An air gripper moves three of these radially, and the user bolts a finger to the outer end of each. Radii count from the gripper's axis with the jaws closed, heights from the jaw's middle.
- Guide: an anodised slot 32.5 mm wide and 31.5 mm high, out to radius 74. Travel is 14.2 mm outwards.
- Finger: four M8 on a 16 mm square, on a flat face clear of the housing. It brings 2.11 kN and 321 N m of tilt.
- Drive: a T-head 21 wide, 6.8 thick and 11.2 high, on a 12 mm web from the axis. It leans outwards going up, 37° from the axis. Its inner flank is at radius 40.1 at height +9.25, and it moves 18.9 down to open. It can pull with 9.7 kN square to the flank.
- The drive's hub reaches radius 14 towards the jaw, flares into the web with R9.5, and stays above +3.6 when closed.
- Grease arrives from below at radius 26.
- 750 a year.

Sliding under load calls for a hard skin on a tough core: 16MnCr5, milled, case-hardened, ground outside and hard chromed. The bar is 32.38 × 31.38 mm, 0.12 mm under its slot, and ends at radius 77.3, clear of the housing.

The sloping T-slot is 21.6 wide and 7 thick behind a 13 mm neck. It is milled before hardening, so it keeps 0.2 mm of play for distortion. The head's pull spreads over about 100 mm² of hook, or 97 MPa.

Tilt needs a long base. The heel starts at radius 15, rounded to clear the hub's flare, but a toe 5.5 mm high runs on beneath the hub to radius 11. Open, the jaw still has about 48 mm on its lower guide face.

The M8 threads are 14 mm deep and end short of the T-slot. Shallow grooves carry grease from radius 26 across the underside, and one more crosses the top.

The part in CadQuery (millimetres):

```python
"""Jaw. Along +X from the gripper's axis, with z = 0 at its mid-height."""

from math import cos, radians, tan
import cadquery as cq

EDGE = 0.5  # broken edges and lead-ins
M8 = (8, 1.25, 6.8, 9.5)
DRILL_POINT = 140
SLOT_W, SLOT_H = 32.5, 31.5
JAW_PLAY = 0.12  # 0.07 once coated; 0.02 at the tightest sizes and -35 C
JAW_FACE_R = 77.3
JAW_HEEL_R, HEEL_ROUND = 15, 9  # rounded to clear the roots of the wedge's arms
JAW_TOE_R, TOE_H, TOE_FILLET = 11, 5.5, 2  # the heel runs on under the hub, and bears on the cover with two full pads
FINGER_PITCH = 16  # four M8 for the finger
FINGER_THREAD, FINGER_DRILLED = 14, 18
WEDGE_ANGLE = 37  # to the axis
HOOK_R = 33  # the T-slot's inner flank, at the jaw's mid-height
TEE_W, TEE_T, TEE_NECK = 21.6, 7, 13
ROOT_R = 0.5  # in the corners of the T-slot and under the T-head
NIPPLE_R = 26
GREASE_D, GREASE_DEPTH = 3, 0.6  # round-bottomed grooves, which stay inside the body when the jaws are open
JAW_GREASE_L = 24
GREASE_BELOW_X, GREASE_ABOVE_X, GREASE_FEED_R = (38, 50), 30, 55
JAW_W, JAW_H = SLOT_W - JAW_PLAY, SLOT_H - JAW_PLAY
SLOPE = tan(radians(WEDGE_ANGLE))
TEE_IN = HOOK_R * cos(radians(WEDGE_ANGLE))
TEE_RUN = TEE_T / cos(radians(WEDGE_ANGLE))  # the T-slot's length along the jaw
HOOK_ABOVE_R, HOOK_BELOW_R = HOOK_R + JAW_H / 2 * SLOPE, HOOK_R - JAW_H / 2 * SLOPE  # where it leaves the jaw


def point(d):
    """Length of a drill's point."""
    return d / 2 / tan(radians(DRILL_POINT / 2))


def drilled(d, depth, mouth=0, thread=0, thread_depth=0):
    """The room of a hole that goes down from z = 0, with its countersink, threaded or reamed length and drill point."""
    top = max(d, thread) / 2
    wall = [(mouth / 2, 0), (top, top - mouth / 2)] if mouth else [(top, 0)]
    if thread:
        wall += [(top, -thread_depth), (d / 2, -thread_depth)]
    return (
        cq.Workplane("XZ")
        .polyline([(0, 0), (0, -depth - point(d)), (d / 2, -depth), *reversed(wall)])
        .close()
        .revolve(360, (0, 0, 0), (0, 1, 0))
    )


def tapped(size, thread_depth, depth):
    major, _, core, mouth = size
    return drilled(core, depth, mouth, major, thread_depth)


def grease_groove(length):
    """The room of a groove along X in a face at z = 0, between the centres of its round ends."""
    r, end = GREASE_D / 2, length / 2
    mid = r * cos(radians(45))
    return (
        cq.Workplane("XY")
        .moveTo(-end - r, 0)
        .threePointArc((-end - mid, mid), (-end, r))
        .lineTo(end, r)
        .threePointArc((end + mid, mid), (end + r, 0))
        .close()
        .revolve(360, (0, 0, 0), (1, 0, 0))
        .translate((0, 0, r - GREASE_DEPTH))
    )


def tee_mouth(hook_r, on_hook, on_floor):
    """The lead-in where the T-slot leaves a face at z = 0: on its sides, and on the flank that would end in a sharp edge."""
    run = on_hook + TEE_RUN + on_floor
    neck = cq.Workplane("XY").rect(2 * hook_r + TEE_RUN, TEE_NECK + 2 * EDGE).extrude(-EDGE, taper=45)
    head = (
        cq.Workplane("XY")
        .center(hook_r - on_hook + run / 2, 0)
        .rect(run, TEE_W + 2 * EDGE)
        .extrude(-EDGE, taper=45)
    )
    return neck.union(head)


def on_top(tool):
    return tool.translate((0, 0, JAW_H / 2))


def on_underside(tool):
    return tool.rotate((0, 0, 0), (1, 0, 0), 180).translate((0, 0, -JAW_H / 2))


step = (
    cq.Workplane("XY")
    .box(2 * JAW_HEEL_R, 2 * JAW_W, JAW_H, centered=(True, True, False))
    .union(cq.Workplane("XY").box(HOOK_R, TEE_NECK, JAW_H, centered=(False, True, False)))
    .edges("|Z")
    .filter(lambda e: abs(e.Center().x - JAW_HEEL_R) < 0.01 and abs(e.Center().y) < JAW_W / 2)
    .fillet(HEEL_ROUND)
    .faces("<Z")
    .edges()
    .fillet(TOE_FILLET)
    .translate((0, 0, TOE_H - JAW_H / 2))
)
jaw = (
    cq.Workplane("XY", origin=(JAW_TOE_R, 0, 0))
    .box(JAW_FACE_R - JAW_TOE_R, JAW_W, JAW_H, centered=(False, True, True))
    # Step over the toe
    .cut(step)
    .faces("<Z or >Z")
    .edges("not >X")
    .chamfer(EDGE)
)

# Sloping T-slot with its lead-ins
tee_slot = (
    cq.Workplane("XY")
    .box(TEE_T, TEE_W, 2 * JAW_FACE_R, centered=(False, True, True))
    .edges("|Z")
    .fillet(ROOT_R)
    .translate((TEE_IN, 0, 0))
    .union(cq.Workplane("XY").box(2 * TEE_IN + TEE_T, TEE_NECK, 2 * JAW_FACE_R))
    .rotate((0, 0, 0), (0, 1, 0), WEDGE_ANGLE)
)
jaw = (
    jaw.cut(tee_slot)
    .cut(on_top(tee_mouth(HOOK_ABOVE_R, EDGE, 0)))
    .cut(on_underside(tee_mouth(HOOK_BELOW_R, 0, EDGE)))
)

# Grease grooves across both guide faces; one along the underside feeds them from the T-slot
across = grease_groove(JAW_GREASE_L).rotate((0, 0, 0), (0, 0, 1), 90)
jaw = jaw.cut(on_top(across.translate((GREASE_ABOVE_X, 0, 0))))
for x in GREASE_BELOW_X:
    jaw = jaw.cut(on_underside(across.translate((x, 0, 0))))
feed = grease_groove(GREASE_FEED_R - NIPPLE_R).translate(((NIPPLE_R + GREASE_FEED_R) / 2, 0, 0))
jaw = jaw.cut(on_underside(feed))

finger_hole = tapped(M8, FINGER_THREAD, FINGER_DRILLED).val()
finger_holes = (
    cq.Workplane("YZ", origin=(JAW_FACE_R, 0, 0))
    .rarray(FINGER_PITCH, FINGER_PITCH, 2, 2)
    .eachpoint(lambda loc: finger_hole.moved(loc), True)
)
result = jaw.cut(finger_holes)
```
